Users press fruit down a juicer's chute with this part, at up to 80 N. Heights are depths below the chute's mouth, on its axis. The bore is 75 mm at the mouth and widens evenly to 78.1 mm at its end, 177.8 mm down. A rib runs from the mouth to 153.5 mm and tapers from 4 mm wide to 1.3 mm; it is centred 5 mm to one side of the axis, and its tip is 32.3 mm out at the mouth and 33.7 mm at its lower end. In line with it, from 155.5 to 177.5 mm, a fixed 0.8 mm blade reaches in to 26 mm from the axis. The blade's riveted foot, 10 mm wide, stands in to 37.8 mm. Spinning teeth start at 179.6 mm. Under load the lid sinks by up to 1.1 mm, and parts scatter by 0.6 mm. A separate cap closes your top and lands on the mouth. It touches food and is washed by hand. 100,000 a year.

The foot must sweep the chute but never touch blade or teeth. I make a hollow polypropylene cup, with two mould slides forming the outside. That lets the outside stay straight at 74.2 mm, so the foot is as wide as the mouth allows; with draft it would be narrower still.

The length is 177.6 mm. This leaves 2 mm over the teeth, and 0.3 mm after the sinking and scatter.

A 5 mm groove runs the full length in line with the rib. It reaches in to 23 mm from the axis and so passes the blade's tip by 3 mm. The rib keeps it in line, but too loosely at the foot. At 5 mm the blade would have 2.15 mm on each side in the groove; a sideways lean takes 1.95 mm, and the twist that the thin end of the rib allows takes 0.3 mm, so the groove could touch the blade by 0.1 mm. The lowest 24 mm of the groove is therefore widened to 6 mm, which leaves 0.4 mm. The top 1.5 mm of the widening slopes in to the 5 mm, because a step could catch on the rib's top as the cup goes in.

The chute's end leaves the foot 1.95 mm to lean, enough to strike the blade's foot. A flat at 35.5 mm from the axis clears it by 0.3 mm even then, and a 1.2 mm bevel eases the edge.

The wall is 1.5 mm at the top and thickens downward with the core's draft, except behind the flat, where it is 1.25 mm at its thinnest, and beside the widened groove, where it drops to 2.4 mm. The floor is 2.7 mm.

The model, in CadQuery:

```python
"""Pusher. z is the height above the juicer's underside; the brief's depths count down from the chute's mouth, at CHUTE_TOP. Rib and blade lie toward -y."""

from math import radians, tan
import cadquery as cq

DRAFT = 0.5
SLOPE = tan(radians(DRAFT))
BASKET_Z = 198
FRAME_T = 0.5
DISC_T = 0.5
TOOTH_H = 0.9
TEETH_TOP = BASKET_Z + FRAME_T + DISC_T + TOOTH_H
CHUTE_TOP = 379.5
PUSHER_FOOT = TEETH_TOP + 2
PUSHER_R, PUSHER_WALL, PUSHER_BEVEL, PUSHER_FLAT, KEY_X, GROOVE_W, GROOVE_Y = 37.1, 1.5, 1.2, -35.5, -5, 5, -23
BLADE_Z = 202
BLADE_H = 22
WIDER, WIDE_H, LEAD_H, LEAD_ANGLE = 0.5, 22.5, 3, 18  # the groove's room round the blade: more on each side, its height, and the slope above it


def turned(*corners):
    """Revolves (radius, height) corners."""
    return cq.Workplane("XZ").polyline(corners).close().revolve(360, (0, 0, 0), (0, 1, 0))


def groove(grow):
    half, end = GROOVE_W / 2 + grow, GROOVE_Y + grow
    corners = [(KEY_X - half - 0.4, -45), (KEY_X + half + 0.4, -45), (KEY_X + half, end), (KEY_X - half, end)]
    return cq.Sketch().polygon(corners + corners[:1]).vertices(">Y").fillet(half - 0.5).reset()


def pusher_room(inset):
    foot, r = PUSHER_FOOT + 1.8 * inset, PUSHER_R - inset
    room = turned((0, foot), (r - (CHUTE_TOP - foot) * SLOPE, foot), (r, CHUTE_TOP), (0, CHUTE_TOP))
    key = (
        cq.Workplane("XY", origin=(0, 0, PUSHER_FOOT))
        .placeSketch(groove(inset + (CHUTE_TOP - PUSHER_FOOT) * SLOPE))
        .extrude(CHUTE_TOP - PUSHER_FOOT, taper=DRAFT)
    )
    return room.cut(key)


# Straight outside, so that its foot fills the chute; a bevel and a flat pass the blade's foot however it leans
body = turned((0, PUSHER_FOOT), (PUSHER_R - PUSHER_BEVEL, PUSHER_FOOT), (PUSHER_R, PUSHER_FOOT + PUSHER_BEVEL), (PUSHER_R, CHUTE_TOP), (0, CHUTE_TOP))
key_groove = cq.Workplane("XY", origin=(0, 0, PUSHER_FOOT)).placeSketch(groove(0)).extrude(CHUTE_TOP - PUSHER_FOOT)
# The groove is wider round the blade, as the foot leans and twists. The widening lies 1 further out, so that the groove gets no deeper;
# its slope meets the groove's sides after 1.5 and runs on inside the groove
blade_room = cq.Workplane("XY", origin=(0, -1, PUSHER_FOOT)).placeSketch(groove(WIDER)).extrude(WIDE_H)
lead = cq.Workplane("XY", origin=(0, -1, PUSHER_FOOT + WIDE_H)).placeSketch(groove(WIDER)).extrude(LEAD_H, taper=LEAD_ANGLE)
clear = BLADE_Z + BLADE_H + 1
flat = (
    cq.Workplane("YZ")
    .polyline([(PUSHER_FLAT, PUSHER_FOOT), (PUSHER_FLAT, clear), (-PUSHER_R - 1, clear + 6), (-PUSHER_R - 1, PUSHER_FOOT)])
    .close()
    .extrude(20, both=True)
)

result = body.cut(key_groove).cut(blade_room).cut(lead).cut(flat).cut(pusher_room(PUSHER_WALL))
```
